- This piece passes a motor's turning to the rotor of a viscometer, at 6 to 60 rpm, without pushing the rotor sideways when the two axes differ. I expect about 0.1 mm between them.
- Datum: motor axis and the lower face of the motor's brass hub.
- The hub ends in a neck 6.95 mm across and 2 mm long, under a 12 mm shoulder.
- The rotor carries an upright pin, 3 mm in diameter, 17 mm from the axis. It reaches 4 mm above the datum. A second pin, the same in size, radius and height, stands 105° from it round the axis, clockwise from above; the motor doesn't drive that one, and this piece must keep clear of it.
- Light forks stand 22.7 mm from the axis at this height. Parts below rise to 1 mm under the datum.
- The rotor's angle is read on the rotor, not on the motor.
- If the spindle jams, the motor gives up to 70 N mm, or 70 / 17 = 4.1 N at the pin.
- Dry, inside a closed head.
- 1,500 are needed each year.

A flat arm with a slot is enough: it pushes the pin round and leaves it free to move in and out. I cut it by laser from 2 mm brass C260, which fills the length of the hub's neck and solders readily to it.

The slot is 3.2 mm wide for the 3 mm pin and open at its outer end. Its root is 14.9 mm from the axis, which leaves 0.6 mm inside the pin, several times the expected error between the axes. The play of 0.2 mm across the pin does no harm, because the angle is read on the rotor.

The arm is 7.4 mm wide, so a prong of 2.1 mm is left on each side. At 4.1 N and a lever of 2.1 mm, a prong carries 8.6 / (2 × 2.1² / 6) = 6 MPa. The arm ends at 20 mm, and its corners pass the light forks with over 2 mm to spare.

The 7 mm hole is reamed after cutting, and a 12 mm round surrounds it to match the hub's shoulder.

CAD program (CadQuery, mm):

```python
"""Link."""

import cadquery as cq

DISC_T = 2
PIN_D = 3
PIN_R = 17
HUB_D = 12
HUB_NECK = 7
LINK_W = 7

link = (
    cq.Workplane("XY")
    .circle(HUB_D / 2)
    .extrude(DISC_T)
    .union(
        cq.Workplane("XY").box(
            PIN_R + PIN_D, LINK_W + 0.4, DISC_T, centered=(False, True, False)
        )
    )
    .faces(">Z")
    .workplane(origin=(0, 0, 0))
    .hole(HUB_NECK)
    .faces(">Z")
    .workplane(origin=(PIN_R + PIN_D, 0, 0))
    .slot2D((2 * PIN_D + 1) + (PIN_D + 0.2), PIN_D + 0.2)
    .cutThruAll()
)

result = link
```
